- One of a pair that guides a camera turret up and down in a drone's nose.
- The pair stands upright, 108 mm apart, between two brackets whose facing sides are 157 mm apart. Each bracket has blind holes 8.0 mm in diameter and 6 mm deep.
- The carriage runs on bronze bushes, 8.0 mm in bore and 31 mm long. Its stroke is 125 mm, at about 20 mm/s, on each flight.
- About 1.8 kg hangs 104 mm ahead of the pair. At 3 g that puts a moment of 2.8 N m on each.
- The lower bracket goes on last and must slip over both ends.
- Damp air and some dust when the turret is out.
- Yearly need: 200.

Bronze bushes want a hard, smooth partner, so this is ground and hardened shaft, simply cut to length. Nothing has to be machined along it. The common grade is carbon steel, though, and left bare it rusts in damp air and then wears the bushes. These rods are therefore hardened stainless shaft (440C) of the same diameter, which at 50 HRC or more is still far harder than the bronze.

The diameter of 7.938 mm leaves 0.06 mm in the 8.0 mm bores. That is a running fit for the bushes, and lets the brackets slide on by hand. A moment of 2.8 N m bends a section of 49 mm³ to 57 MPa, which is little for this steel.

From floor to floor the two blind holes span 168.9 mm. The rod is 168.5 mm long, so the brackets seat on their own mountings and never clamp it endwise. Chamfers of 0.5 mm help the ends into the holes and keep them from scoring the bushes.

The model, in FreeCAD:

```python
"""Guide rod."""

import FreeCAD as App
import Part
from FreeCAD import Vector

TURRET_STROKE = 125
CHEEK_TOP = 75
BRIDGE_T = 6
PAN_H = 23
CARRIAGE_T = 7.94
DAMPER_H = 10
CARRIAGE_Z = CHEEK_TOP + BRIDGE_T + PAN_H - DAMPER_H - CARRIAGE_T
GUIDE_D = 7.938  # ground and hardened stainless shaft, 440C
BUSH_H = 24
BRACKET_T = 10
GUIDE_SEAT = 6
BRACKET_LEVELS = (CARRIAGE_Z - TURRET_STROKE - BRACKET_T / 2, CARRIAGE_Z + CARRIAGE_T + BUSH_H + BRACKET_T / 2)
GUIDE_LENGTH = BRACKET_LEVELS[1] - BRACKET_LEVELS[0] - BRACKET_T + 2 * GUIDE_SEAT - 0.4

rod = Part.makeCylinder(GUIDE_D / 2, GUIDE_LENGTH, Vector(0, 0, -GUIDE_LENGTH / 2))
rod = rod.makeChamfer(0.5, [e for e in rod.Edges if isinstance(e.Curve, Part.Circle)])

result = rod
Part.show(result)
```
